- One jaw of a small gripper. It has no drive of its own and must mirror a driven jaw through 45°.
- Datum: its pivot axis. The driven jaw's axis is parallel, 22.4 mm away, and carries part of an 11-tooth gear: module 2, 20° pressure angle, tip radius 12.8 mm, root radius 9.2 mm, 1.9 mm thick. With the jaws shut, one of its teeth points straight at this jaw's axis.
- Pivot: a plastic hub with a 6.56 mm spigot, to be pressed in.
- Work: 30 mm cubes of 20 g, centred between the jaws and held about 40 mm from the pivots with the jaws 20° open. A rubber sleeve with 0.6 mm walls covers the tip.
- Load: if only this jaw is blocked, the drive's whole 0.216 N m passes through the teeth, 19 N.
- 3,000 a year, by a sheet-metal shop without gear-cutting machines.

With no gear cutting on hand, the teeth must come with the outline. I cut jaw and teeth together by laser from 1.9 mm 5052, matching the mating gear's thickness, then ream the pivot hole and anodise.

Six of the eleven teeth are present, enough for 45° of swing. Tips clear the mating roots by 22.4 − 12.8 − 9.2 = 0.4 mm. If one tooth takes all 19 N at its tip, its root sees 19 × 3.6 × 6 / (1.9 × 2.9²) = 26 MPa, far below the alloy's yield.

The blade reaches 54 mm from the pivot. A flat nearly 6 mm long behind its heel is angled by 20°, so it lies parallel to the cube at that opening. It then stands 15.6 mm from the middle; less the 0.6 mm sleeve, that is half of a 30 mm cube.

The 6.5 mm bore gives the hub 0.06 mm of press and leaves 5.9 mm of metal to the tooth roots.

The model, in FreeCAD:

```python
"""Follower finger."""

import math

import FreeCAD as App
import Part
from FreeCAD import Vector

FINGER_T = 1.9
FINGER_OPEN = 20
PIVOT_X = 11.2
MODULE, TEETH, TOOTHED, PRESSURE_ANGLE, TIP_R, ROOT_R, BACKLASH = 2, 11, 6, 20, 12.8, 9.2, 0.35  # stub teeth
FINGER_HEEL, PAD_L = (-10.6, 42), 6  # the hollow behind the heel is filled to a flat, which lies square on a 30 mm cube
PAD_FROM = (FINGER_HEEL[0] + PAD_L * math.sin(math.radians(FINGER_OPEN)), FINGER_HEEL[1] - PAD_L * math.cos(math.radians(FINGER_OPEN)))
FINGER_INNER = [(-7.2, 10), (-4.5, 24), PAD_FROM]
FINGER_NOSE = [(-10.6, 50), (-8.6, 53.3), (-4.8, 52.6)]
FINGER_OUTER = [(8, 39), (11.6, 12), (12, 2)]
FINGER_BORE = 6.5


def polar(r, angle):
    return r * math.cos(math.radians(angle)), r * math.sin(math.radians(angle))


def polyline(*points):
    return Part.makePolygon([Vector(x, y, 0) for x, y in points])


def arc(*points):
    return Part.Arc(*[Vector(x, y, 0) for x, y in points]).toShape()


def plate(lines):
    return Part.Face(Part.Wire(lines)).extrude(Vector(0, 0, FINGER_T))


def half_tooth(r):
    """Half the angle of a finger's involute tooth at the radius r."""
    base = MODULE * TEETH / 2 * math.cos(math.radians(PRESSURE_ANGLE))
    involute = lambda at: math.tan(math.acos(base / max(at, base))) - math.acos(base / max(at, base))
    return math.degrees(math.pi / 2 / TEETH - BACKLASH / 4 / PIVOT_X + involute(PIVOT_X) - involute(r))


def finger_blade():
    """The finger shut, without its teeth: pivot at the origin, gripping face toward -x."""
    blade = plate([
        polyline(*FINGER_OUTER[1:], (FINGER_INNER[0][0], FINGER_OUTER[2][1]), FINGER_INNER[0]),
        arc(*FINGER_INNER),
        polyline(PAD_FROM, FINGER_HEEL, FINGER_NOSE[0]),
        arc(*FINGER_NOSE),
        arc(FINGER_NOSE[2], *FINGER_OUTER[:2]),
    ])

    def near(point):
        """The upright edge at a corner of the outline."""
        middle = Vector(point[0], point[1], FINGER_T / 2)
        return min(blade.Edges, key=lambda e: e.CenterOfMass.distanceToPoint(middle))

    blade = blade.makeFillet(1.5, [near(PAD_FROM), near(FINGER_HEEL), near(FINGER_OUTER[2])])
    blade = blade.makeFillet(8, [near(FINGER_INNER[0]), near(FINGER_OUTER[1])])
    return blade


def finger_body(first_tooth):
    base = MODULE * TEETH / 2 * math.cos(math.radians(PRESSURE_ANGLE))
    left, right = [[polar(r, side * half_tooth(r)) for r in (base, PIVOT_X + 0.2, TIP_R)] for side in (1, -1)]
    tooth = plate([
        polyline(right[0], (0, 0), left[0]),
        arc(*left),
        arc(left[2], (TIP_R, 0), right[2]),
        arc(*reversed(right)),
    ])
    # the seam of the root cylinder is turned into the blade
    root = Part.makeCylinder(ROOT_R, FINGER_T).rotated(Vector(0, 0, 0), Vector(0, 0, 1), 90)
    teeth = [tooth.rotated(Vector(0, 0, 0), Vector(0, 0, 1), first_tooth + k * 360 / TEETH) for k in range(TOOTHED)]
    body = finger_blade().multiFuse([root] + teeth).removeSplitter()
    corners = [
        e for e in body.Edges
        if abs(e.CenterOfMass.z - FINGER_T / 2) < 0.01
        and abs(math.hypot(e.CenterOfMass.x, e.CenterOfMass.y) - ROOT_R) < 0.01
    ]
    return body.makeFillet(0.5, corners)


finger = finger_body(180 - 180 / TEETH)
finger = finger.cut(Part.makeCylinder(FINGER_BORE / 2, FINGER_T + 2, Vector(0, 0, -1)))

result = finger
Part.show(result)
```
